Each pole of a gauge's cable plug needs a blade that a cable socket slides over and that is soldered straight into the circuit board. The datum is the floor of the plug's mouth. Above it, the socket takes a blade 2 mm wide and 0.6 mm thick, and the mouth is 8 mm deep. The floor is 1.5 mm of glass-filled PBT with a slot 1.36 x 0.6 mm, entered from above. The board's upper face lies 3.7 mm below the datum; the board is 1.6 mm thick and has a 1.3 mm hole. Plugging pushes the part down, unplugging pulls it up, and neither should load the solder. The current stays under 0.1 A. With six in each gauge, 120,000 are needed a year.

At 120,000 a year a flat blank from strip is the cheapest form, and 0.6 mm strip gives the blade's thickness directly. Brass C260 stamps cleanly and conducts; tin helps it solder.

The blade is 2 mm wide and 7.7 mm long, so it ends 0.3 mm below the mouth's rim and is protected. Its tip corners are rounded to 0.7 mm to lead the socket on.

Below the blade, the shank narrows to 1.4 mm. The steps left on both sides rest on the floor and take the push. Halfway through the floor, a barb stands out 0.1 mm on each edge. It slopes on its way in and has a steep back, so it bites when the socket is pulled off.

The tail narrows to 0.9 mm. Its diagonal is 1.08 mm, which enters the 1.3 mm hole with room for solder, and it stands 1.2 mm out below the board.

The model, in FreeCAD:

```python
"""Contact."""

import FreeCAD as App
import Part
from FreeCAD import Vector

EDGE = 0.3
PLUG_Z = 10.4
MOUTH_DEPTH, PLUG_FLOOR = 8, 1.5
BLADE_W = 2
BLADE_T = 0.6
BLADE_L = 7.7
BLADE_R = 0.7
SHANK_W = 1.4
TAIL_W = 0.9
TAIL_OUT = 1.2
BITE = 0.1  # barb on each edge of a contact's shank
BOARD_T = 1.6
BOARD_Z = -1.3  # the board's upper face; this and PLUG_Z, the plug's rim, are heights from the gauge's axis, not from the datum
PLUG_H = PLUG_Z - BOARD_Z


def contact_outline():
    """Corners of the blank, with their radii, from the shoulder that bears on the plug's floor."""
    end = MOUTH_DEPTH - PLUG_H - BOARD_T - TAIL_OUT
    half = [(TAIL_W / 2, end, EDGE), (TAIL_W / 2, -PLUG_FLOOR - SHANK_W, 0), (SHANK_W / 2, -PLUG_FLOOR, 0),
            (SHANK_W / 2 + BITE, -PLUG_FLOOR / 2, 0), (SHANK_W / 2, BITE - PLUG_FLOOR / 2, 0),
            (SHANK_W / 2, 0, 0), (BLADE_W / 2, 0, 0), (BLADE_W / 2, BLADE_L, BLADE_R)]
    return half + [(-x, z, r) for x, z, r in reversed(half)]


points = [Vector(x, BLADE_T / 2, z) for x, z, _ in contact_outline()]
blank = Part.Face(Part.makePolygon(points + points[:1]))
contact = blank.extrude(Vector(0, -BLADE_T, 0))
for x, z, r in contact_outline():
    if r:
        corner = [e for e in contact.Edges if e.CenterOfMass.distanceToPoint(Vector(x, 0, z)) < 1e-4]
        contact = contact.makeFillet(r, corner)

result = contact
Part.show(result)
```
